We need the front end of a 100 mm square servo motor. It bolts to the machine and carries the front bearing, shaft seal and brake. z = 0 is the mounting face, negative toward the motor.

- Machine: pilot 95 j6, 3 mm high; four M8 bolts on a 115 mm circle, at 45°.
- Housing: face at z -15, bore 84 mm and 7 mm deep, M4 threads at (±45, ±29) and (±29, ±45).
- Seal: 32 mm outside, z -12 to -5.
- Bearing: 35 mm outside, z -25 to -15; 240 N radial, 90 N forward.
- Brake: its 35 mm pilot presses on the bearing's rear face; shoulder at z -27.2; M4 threads at radius 22.5, at 90°, 210° and 330°.

Torque peaks at 12 N m. Oil and coolant splash the front, and none may get in. Nothing may stand above the mounting face but the pilot. 3,000 a year.

Ribs, pockets and bores on both sides suit die casting in A380. The faces, pilot and spigot have 0.5 mm of stock for turning, the bores at least 0.25 mm.

The recess inside the pilot leaves a 4 mm floor. Three ribs, 3 mm wide at the top, tie the bearing hub to the rim, and pockets in the joint face thin that rim.

Eight M4 screws hold the housing. Their slots are 8 mm deep, so a 4 mm head lies 4 mm below the mounting face. A 6 mm spigot carries an O-ring groove 1.2 mm deep.

The hub ends at z -27, 0.2 mm short of the brake's shoulder, so the brake's screws clamp the bearing and not the hub. Their holes leave 2.85 mm of wall to the bearing seat. Each counterbore is 5 mm deep, for a 1 mm sealing ring and a 4 mm head, because these holes lead from the wet side into the motor.

The model, in CadQuery:

```python
"""Flange."""

import math
import cadquery as cq

SIDE = 100
LEAD_IN = 0.5
EDGE_BREAK = 0.3  # on the cut edges that a hand meets
STOCK = 0.5
CORE_DRAFT = 2.5
M4_CLEAR = 4.5
FLANGE_T, FLANGE_CORNER, FLANGE_DRAFT = 15, 8, 1.2
PILOT_D, PILOT_H = 95, 3
BOLT_CIRCLE, BOLT_HOLE = 115, 9
SCREW_OUT, SCREW_ACROSS = 45, 29
SLOT_W, SLOT_DEPTH = 9, 8
RECESS_D, RECESS_LEDGE = 82, 0.1  # a step in the die at the level of the ribs
FLOOR_AT, FLOOR_T = -12, 4
HUB_D, HUB_FACE_AT, HUB_BOSS_D, HUB_SCREW_R = 39, -1, 15, 22.5
HUB_SCREW_HOLE, HUB_COUNTERBORE, HUB_COUNTERBORE_L = 4.3, 8.2, 5
HUB_SCREW_ANGLE, RIB_ANGLE = 90, 30
RIB_W, RIB_PAD_D, POCKET_BLEND, FLOOR_BLEND = 3, 8, 2.5, 1.5
INNER_HUB_D, INNER_BOSS_D, INNER_HUB_BLEND = 43, 10, 2
RIM_POCKETS, RIM_POCKET_R, RIM_POCKET_W, RIM_POCKET_DEPTH = ((4.5, 40.5), (49.5, 85.5)), 45, 3.8, 12
SEAL_D = 32
SEAL_AT = -12
SEAL_LIP_D, SEAL_LIP_AT, RING_RELIEF_D = 28, -13.5, 31
FRONT_SPIGOT_D = 84
FRONT_SPIGOT_BORE = 77
SPIGOT_PLAY, SPIGOT_L = 0.07, 6
ORING_GROOVE_DEPTH = 1.2
ORING_GROOVE_W = 2
ORING_GROOVE_FROM = 2
FRONT_BEARING, FRONT_BEARING_AT = (17, 35, 10, 22.8, 4.8), -25  # 6003: bore, outside, width, over the inner ring, ball
BRAKE_PILOT_L = 2.2
BRAKE_AT = FRONT_BEARING_AT - BRAKE_PILOT_L
HUB_END_AT = BRAKE_AT + 0.2  # the hub stays clear of the brake, whose pilot clamps the bearing's outer ring


def tan(degrees):
    return math.tan(math.radians(degrees))


def polar(r, degrees):
    return r * math.cos(math.radians(degrees)), r * math.sin(math.radians(degrees))


def three(r, first):
    return [polar(r, first + 120 * k) for k in range(3)]


def four(x, y):
    return [(x, y), (-x, y), (-x, -y), (x, -y)]


BOLTS = [polar(BOLT_CIRCLE / 2, 45 + 90 * k) for k in range(4)]
REAR_SCREWS = four(SCREW_OUT, SCREW_ACROSS)
FLANGE_SCREWS = REAR_SCREWS + four(SCREW_ACROSS, SCREW_OUT)
HUB_SCREWS = three(HUB_SCREW_R, HUB_SCREW_ANGLE)


def turned(points):
    """A round piece, from the (diameter, z) corners of half its section."""
    return cq.Workplane("XZ").polyline([(d / 2, z) for d, z in points]).close().revolve(360, (0, 0, 0), (0, 1, 0))


def face_at(piece, level):
    """The largest flat face that lies square to z at that level."""
    return max((f for f in piece.faces("|Z").vals() if abs(f.Center().z - level) < 0.01), key=lambda f: f.Area())


def spigot_outline(seat, face, way):
    """Joint face, spigot and O-ring groove as (diameter, z), from outside in; the spigot points along way."""
    d, groove, near, far = seat - SPIGOT_PLAY, seat - 2 * ORING_GROOVE_DEPTH, ORING_GROOVE_FROM, ORING_GROOVE_FROM + ORING_GROOVE_W
    return [(x, face + way * z) for x, z in [(d, 0), (d, near), (groove, near), (groove, far), (d, far),
                                             (d, SPIGOT_L - LEAD_IN), (d - 2 * LEAD_IN, SPIGOT_L)]]


def toward(p, q, r):
    """The point at distance r from p on the way to q."""
    length = math.dist(p, q)
    return p[0] + (q[0] - p[0]) * r / length, p[1] + (q[1] - p[1]) * r / length


def apex(a, b, opposite):
    """The angle between sides a and b of a triangle."""
    return math.degrees(math.acos((a**2 + b**2 - opposite**2) / (2 * a * b)))


def smooth(work, points):
    """Tangent arcs from point to point."""
    for point in points:
        work = work.tangentArcPoint(point, relative=False)
    return work


def plate_outline(work, growth):
    inner = SIDE - 2 * FLANGE_CORNER
    return work.rect(inner, inner).offset2D(FLANGE_CORNER + growth)


def pocket_outline(work, growth):
    """The pocket between a rib along x and the next one, with a screw boss midway."""
    centre, pad, boss = (0, 0), (HUB_D / 2, 0), polar(HUB_SCREW_R, 60)
    outer_r = (RECESS_D - 2 * tan(CORE_DRAFT) * (PILOT_H + STOCK - HUB_FACE_AT)) / 2 - RECESS_LEDGE
    r = POCKET_BLEND + growth
    # centres of the blends: rim to rib, rib to pad, pad to hub, hub to boss
    side, pad_r, hub_r = RIB_W / 2 + POCKET_BLEND, RIB_PAD_D / 2 + POCKET_BLEND, HUB_D / 2 + POCKET_BLEND
    at_rim = (math.sqrt((outer_r - POCKET_BLEND) ** 2 - side**2), side)
    at_rib = (HUB_D / 2 + math.sqrt(pad_r**2 - side**2), side)
    at_pad = polar(hub_r, apex(hub_r, HUB_D / 2, pad_r))
    at_boss = polar(hub_r, 60 - apex(hub_r, HUB_SCREW_R, HUB_BOSS_D / 2 + POCKET_BLEND))
    half = [toward(at_rim, centre, -r), (at_rim[0], side - r), (at_rib[0], side - r), toward(at_rib, pad, r),
            toward(at_pad, pad, r), toward(at_pad, centre, r), toward(at_boss, centre, r), toward(at_boss, boss, r)]
    c, s = polar(1, 120)
    other = [(x * c + y * s, x * s - y * c) for x, y in reversed(half)]
    work = smooth(work.moveTo(*half[1]).lineTo(*half[2]), half[3:] + other[:6])
    return smooth(work.lineTo(*other[6]), [other[7], half[0], half[1]]).close()


def hub_outline(work, growth):
    """The bearing hub with its three screw bosses."""
    r, away = INNER_HUB_BLEND - growth, INNER_HUB_D / 2 + INNER_HUB_BLEND
    turn = apex(away, HUB_SCREW_R, INNER_BOSS_D / 2 + INNER_HUB_BLEND)
    points = []
    for k, boss in enumerate(HUB_SCREWS):
        angle = HUB_SCREW_ANGLE + 120 * k
        before, after = polar(away, angle - turn), polar(away, angle + turn)
        points += [toward(before, (0, 0), r), toward(before, boss, r), toward(after, boss, r), toward(after, (0, 0), r)]
    work = work.moveTo(*points[-1]).threePointArc(polar(INNER_HUB_D / 2 + growth, HUB_SCREW_ANGLE - 60), points[0])
    return smooth(work, points[1:]).close()


def slot_outline(work, growth):
    return work.center(SCREW_OUT + SLOT_W / 2, SCREW_ACROSS).slot2D(2 * SLOT_W + 2 * growth, SLOT_W + 2 * growth)


def rim_pocket_outline(start, end):
    def outline(work, growth):
        inner, outer = RIM_POCKET_R - RIM_POCKET_W / 2 - growth, RIM_POCKET_R + RIM_POCKET_W / 2 + growth
        work = work.moveTo(*polar(outer, start)).threePointArc(polar(outer, (start + end) / 2), polar(outer, end))
        return smooth(work, [polar(inner, end), polar(inner, start), polar(outer, start)]).close()
    return outline


def drafted(outline, start, height, angle):
    """An outline that lies square to z, carried from start over the height, and widening by the angle as it goes."""
    ends = [(start, 0), (start + height, abs(height) * tan(angle))]
    wires = [outline(cq.Workplane("XY", origin=(0, 0, level)), growth).val() for level, growth in ends]
    return cq.Workplane(obj=cq.Solid.makeLoft(wires, True))


def flange_casting():
    """Parted at the back of the square plate."""
    parting, top, under = -FLANGE_T - STOCK, PILOT_H + STOCK, FLOOR_AT - FLOOR_T
    spigot_end, hub_end = parting - SPIGOT_L, HUB_END_AT - STOCK
    lean = 2 * tan(CORE_DRAFT)
    casting = drafted(plate_outline, parting, FLANGE_T + 2 * STOCK, -FLANGE_DRAFT)
    # pilot and spigot
    casting = casting.union(turned([(0, top), (PILOT_D + 2 * STOCK, top), (PILOT_D + 2 * STOCK + lean * PILOT_H, STOCK), (0, STOCK)]))
    casting = casting.union(turned([(0, parting), (FRONT_SPIGOT_D + 2 * STOCK + lean * SPIGOT_L, parting), (FRONT_SPIGOT_D + 2 * STOCK, spigot_end), (0, spigot_end)]))
    # the recess in front, down to the hub's face
    recess_d = RECESS_D - lean * (top - HUB_FACE_AT)
    casting = casting.cut(turned([(0, top), (RECESS_D, top), (recess_d, HUB_FACE_AT), (0, HUB_FACE_AT)]))
    # three pockets leave the hub with its screw bosses and ribs
    pocket = drafted(pocket_outline, HUB_FACE_AT, FLOOR_AT - HUB_FACE_AT, -CORE_DRAFT).faces("<Z").edges().fillet(FLOOR_BLEND)
    for k in range(3):
        casting = casting.cut(pocket.rotate((0, 0, 0), (0, 0, 1), RIB_ANGLE + 120 * k))
    # the recess behind the floor
    casting = casting.cut(
        turned([(0, spigot_end), (FRONT_SPIGOT_BORE, spigot_end), (FRONT_SPIGOT_BORE - 2 * lean * (under - spigot_end), under), (0, under)])
        .edges(">Z").fillet(2)
    )
    # bearing hub behind the floor
    casting = casting.union(drafted(hub_outline, hub_end, under - hub_end + 1, CORE_DRAFT))
    # cored bore
    seat, bearing_front = FRONT_BEARING[1] - 2 * STOCK, FRONT_BEARING_AT + FRONT_BEARING[2] - STOCK
    casting = casting.cut(turned([
        (0, HUB_FACE_AT), (SEAL_D - STOCK, HUB_FACE_AT), (SEAL_D - STOCK - lean * 10, SEAL_AT + STOCK), (SEAL_LIP_D - 2 * STOCK, SEAL_AT + STOCK),
        (SEAL_LIP_D - 2 * STOCK - lean * 4, bearing_front), (seat + STOCK - lean * (bearing_front - hub_end), bearing_front), (seat + STOCK, hub_end), (0, hub_end)]))
    # slots for the screw heads, cored bolt holes
    slot = drafted(slot_outline, -SLOT_DEPTH, SLOT_DEPTH + STOCK, CORE_DRAFT)
    for tool in (slot, slot.translate((0, -2 * SCREW_ACROSS, 0))):
        for k in range(4):
            casting = casting.cut(tool.rotate((0, 0, 0), (0, 0, 1), 90 * k))
    for x, y in BOLTS:
        casting = casting.cut(cq.Workplane(obj=cq.Solid.makeCone(
            (BOLT_HOLE - STOCK - lean * FLANGE_T) / 2, (BOLT_HOLE - STOCK) / 2, STOCK - parting, cq.Vector(x, y, parting), cq.Vector(0, 0, 1))))
    # pockets in the joint face thin the rim out
    for start, end in RIM_POCKETS:
        rim_pocket = drafted(rim_pocket_outline(start, end), parting, RIM_POCKET_DEPTH, -CORE_DRAFT)
        for k in range(4):
            casting = casting.cut(rim_pocket.rotate((0, 0, 0), (0, 0, 1), 90 * k))
    # the hub screws' holes are cored from both ends
    for start, way in ((HUB_FACE_AT, -1), (hub_end, 1)):
        for x, y in HUB_SCREWS:
            casting = casting.cut(cq.Workplane(obj=cq.Solid.makeCone(
                HUB_SCREW_HOLE / 2 - 0.1, HUB_SCREW_HOLE / 2 - 0.6, abs(parting - start), cq.Vector(x, y, start), cq.Vector(0, 0, way))))
    return casting


FLANGE_BACK = spigot_outline(FRONT_SPIGOT_D, -FLANGE_T, -1)
FLANGE_FRONT = [(PILOT_D, 0), (PILOT_D, PILOT_H - LEAD_IN), (PILOT_D - 2 * LEAD_IN, PILOT_H)]
RECESS_MOUTH = [(RECESS_D + 2 * EDGE_BREAK, PILOT_H), (RECESS_D - 2 * EDGE_BREAK, PILOT_H - 2 * EDGE_BREAK)]
FLANGE_BORE = [(FRONT_BEARING[1] + 2 * LEAD_IN, HUB_END_AT), (FRONT_BEARING[1], HUB_END_AT + LEAD_IN),
               (FRONT_BEARING[1], FRONT_BEARING_AT + FRONT_BEARING[2]), (RING_RELIEF_D, FRONT_BEARING_AT + FRONT_BEARING[2]),
               (RING_RELIEF_D, SEAL_LIP_AT), (SEAL_LIP_D, SEAL_LIP_AT)]
SEAL_BORE = [(SEAL_D + LEAD_IN, HUB_FACE_AT), (SEAL_D, HUB_FACE_AT - LEAD_IN), (SEAL_D, SEAL_AT), (SEAL_LIP_D, SEAL_AT)]
BEYOND = 2 * SIDE

# turned: mounting face, pilot and the mouth of the recess; joint face, spigot and hub; seal seat and bearing seat
flange = (
    flange_casting()
    .cut(turned([(BEYOND, 0), *FLANGE_FRONT, *RECESS_MOUTH, (0, RECESS_MOUTH[-1][1]), (0, SIDE), (BEYOND, SIDE)]))
    .cut(turned([(BEYOND, -FLANGE_T), *FLANGE_BACK, (FRONT_SPIGOT_BORE - 6, -FLANGE_T - SPIGOT_L), (FRONT_SPIGOT_BORE - 6, HUB_END_AT),
                 (0, HUB_END_AT), (0, -SIDE), (BEYOND, -SIDE)]))
    .cut(turned([(0, HUB_END_AT), *FLANGE_BORE, *SEAL_BORE[::-1], (0, HUB_FACE_AT)]))
)
flange = flange.copyWorkplane(cq.Workplane("XY", origin=(0, 0, PILOT_H))).pushPoints(BOLTS).hole(BOLT_HOLE)
flange = flange.copyWorkplane(cq.Workplane("XY", origin=(0, 0, PILOT_H))).pushPoints(FLANGE_SCREWS).hole(M4_CLEAR)
flange = (
    flange.copyWorkplane(cq.Workplane("XY", origin=(0, 0, HUB_FACE_AT)))
    .pushPoints(HUB_SCREWS)
    .cboreHole(HUB_SCREW_HOLE, HUB_COUNTERBORE, HUB_COUNTERBORE_L)
)
# broken edges: the outline and the bolt holes on both faces
for level in (0, -FLANGE_T):
    face = face_at(flange, level)
    bolt_holes = [e for e in face.Edges() if e.geomType() == "CIRCLE" and abs(e.radius() - BOLT_HOLE / 2) < 0.01]
    flange = flange.newObject([*face.outerWire().Edges(), *bolt_holes]).chamfer(EDGE_BREAK)

result = flange
```
